We need the cushion between a patient's calf and a U-shaped metal cuff. Measured from the ankle axis, the cuff is 135 mm wide inside, its inner back face is 40.5 mm behind, its inner corners have a 58.5 mm radius, and it runs from 178 to 257 mm high. Its front edges end 35.5 mm ahead. The frame plates outside it carry on to about 46 mm ahead, with bare sheet edges near the skin. Rivet tails 4.6 mm across stand 4.5 mm into the cuff on each side, 29 mm ahead, at heights of 188 and 247 mm. A strap passes through each plate in an upright slot 38.6 mm ahead, from 196.5 to 240.5 mm high. The leg presses back with up to 210 N. A thin lining goes on top later. Yearly need: 2,000.

The rivet tails set the thickness: they stand 4.5 mm proud, so the foam is 5 mm, with a 7 mm hole round each tail. The tails then lie below the surface and the lining can go over them.

EVA foam is die cut flat and warm formed to the cuff's curve, so it doesn't try to spring open on its adhesive.

The pad is larger than the cuff so that no metal edge meets the leg. It hangs 14 mm below the cuff's lower edge, to a height of 164 mm. At the front it reaches up to 49.5 mm ahead, about 3 mm past the plates' edges. A notch in each front edge, from 196 to 241 mm high and back to 36.5 mm, leaves the strap slot open. The top is level with the cuff's at 257 mm.

The part in CadQuery (millimetres):

```python
"""Cuff pad. The rivets' tails lie sunk in its holes."""

import cadquery as cq

SHEET = 2
THIN_SHEET = 1.5
STAND_W = 75
BUSH_FLANGE_T = 2
CALF_W = STAND_W - SHEET - BUSH_FLANGE_T
CALF_IN = CALF_W - SHEET
CUFF_RIVETS = [(-29, 188), (-29, 247)]
CUFF_REAR = 42
CUFF_R = 60
CUFF_LOW = 178
CUFF_TOP = 257
CUFF_PAD_T = 5
PAD_RIVET_HOLE = 7
CUFF_PAD = [(-45.5, 164, 1), (-49.5, 196), (-36.5, 196, 1), (-36.5, 241, 1), (-49.5, 241), (-42, CUFF_TOP, 3), (CUFF_REAR + 1, CUFF_TOP), (CUFF_REAR + 1, 164)]


def cuff_block(gap):
    """A block with a rounded rear, its faces gap inside the cuff path."""
    front, rear = -55, CUFF_REAR - gap
    return (
        cq.Workplane("XY", origin=(front, 0, CUFF_LOW - 20))
        .box(rear - front, 2 * (CALF_IN - gap), CUFF_TOP - CUFF_LOW + 25, centered=(False, True, False))
        .edges("|Z and >X")
        .fillet(CUFF_R - gap)
    )


t = CUFF_PAD_T
holes = CUFF_RIVETS

# Side view of the pad, with its rounded corners and rivet holes
side = cq.Workplane("XZ").polyline([corner[:2] for corner in CUFF_PAD]).close().extrude(CALF_W, both=True)
for x, z, *r in CUFF_PAD:
    if r:
        side = side.edges(cq.selectors.NearestToPointSelector((x, 0, z))).fillet(r[0])
side = side.cut(
    cq.Workplane("XZ").pushPoints(holes).circle(PAD_RIVET_HOLE / 2).extrude(CALF_W + 1, both=True)
)

pad = cuff_block(THIN_SHEET).cut(cuff_block(THIN_SHEET + t)).intersect(side)

result = pad
```
